- Front wall of a benchtop curing unit, on the operator's side. A nitrogen flow meter is read and set through it, and a purge button sits in it.
- Quantity: 40 a year.
- Datum: middle of the lower rail's top edge; y towards the operator's right hand, z up.
- Lower rail at z 0, top rail at z 127, posts at y ±267 mm, all with slots 2.5 mm wide and 6 mm deep. The corner caps above z 127 have no slots.
- The flow meter, 25 x 100 mm, lies against the wall's inner face, centred at y 205, z 52. A bracket on the lower rail carries it. Its 14.5 mm knob stands out at z 23.
- The button has a 12 mm threaded neck and a nut, at y 248, z 97.
- The unit runs on 115 V, and paint insulates the wall from the rails. An earth wire is therefore screwed to a tapped aluminium weld boss, 8 mm across and 10 mm high, on the wall's inner face at y -130, z 92.
- Load: finger pressure of about 3 N on the button.
- No screws may show.

The wall closes the front and carries little more than a push button, so a flat sheet held by its edges is enough. It is laser cut from 2 mm 5052-H32 and powder coated. The earth boss, a bought part that the model does not show, is welded on before coating, and its end and thread are masked.

Its edges sit in the slots of rails and posts: 5.5 mm deep at the sides and top, 6 mm at the bottom, where it stands. The 2.5 mm slots leave 0.5 mm for both coats of paint. At the upper corners the sheet is notched 6 x 6 mm, because the caps have no slots.

The window is 22 x 79 mm, smaller than the flow meter behind it. The wall therefore covers the meter's rim by 1.5 mm at each side and 10.5 mm at top and bottom, and no gap shows. The 14.5 mm knob keeps nearly 4 mm free at each side. Fingers turn it there, so the window's edge is broken before coating. A 12.2 mm hole takes the button's neck.

The model, in FreeCAD:

```python
"""Front wall. x runs to the operator's right hand, y up, z outward from the inner face; the brief's datum lies at x 0, y 88."""

import FreeCAD as App
import Part
from FreeCAD import Vector

IN_Y = 267  # half the room between the posts
BOTTOM, TOP = 50, 254
RAIL = 39
SILL = 38  # height of the lower rails
RAIL_Z, SILL_Z = TOP - RAIL, BOTTOM + SILL
SLOT_DEEP = 6  # for the coated walls
WALL_T, WALL_GRIP = 2, 5.5
BUSHING_HOLE = 12.2
FLOW_Y = 205
FLOW_Z = 140
FLOW_WINDOW = (22, 79)
PURGE_BUTTON_YZ = (248, 185)


def block(x0, x1, y0, y1, z0, z1):
    return Part.makeBox(x1 - x0, y1 - y0, z1 - z0, Vector(x0, y0, z0))


def slab(length, width, radius, z0, z1, centre=(0, 0)):
    x, y = centre
    box = block(x - length / 2, x + length / 2, y - width / 2, y + width / 2, z0, z1)
    upright = [e for e in box.Edges if e.BoundBox.ZLength > (z1 - z0) / 2]
    return box.makeFillet(radius, upright)


def wall_blank(half):
    low = SILL_Z - SLOT_DEEP
    wide = block(-half - WALL_GRIP, half + WALL_GRIP, low, RAIL_Z - 0.5, 0, WALL_T)
    high = block(-half + 0.5, half - 0.5, low, RAIL_Z + WALL_GRIP, 0, WALL_T)
    return wide.fuse(high).removeSplitter()


window = slab(*FLOW_WINDOW, 0.5, 0, WALL_T, (FLOW_Y, FLOW_Z))
purge_hole = Part.makeCylinder(BUSHING_HOLE / 2, WALL_T, Vector(*PURGE_BUTTON_YZ, 0))
wall = wall_blank(IN_Y).cut(window).cut(purge_hole)

result = wall
Part.show(result)
```
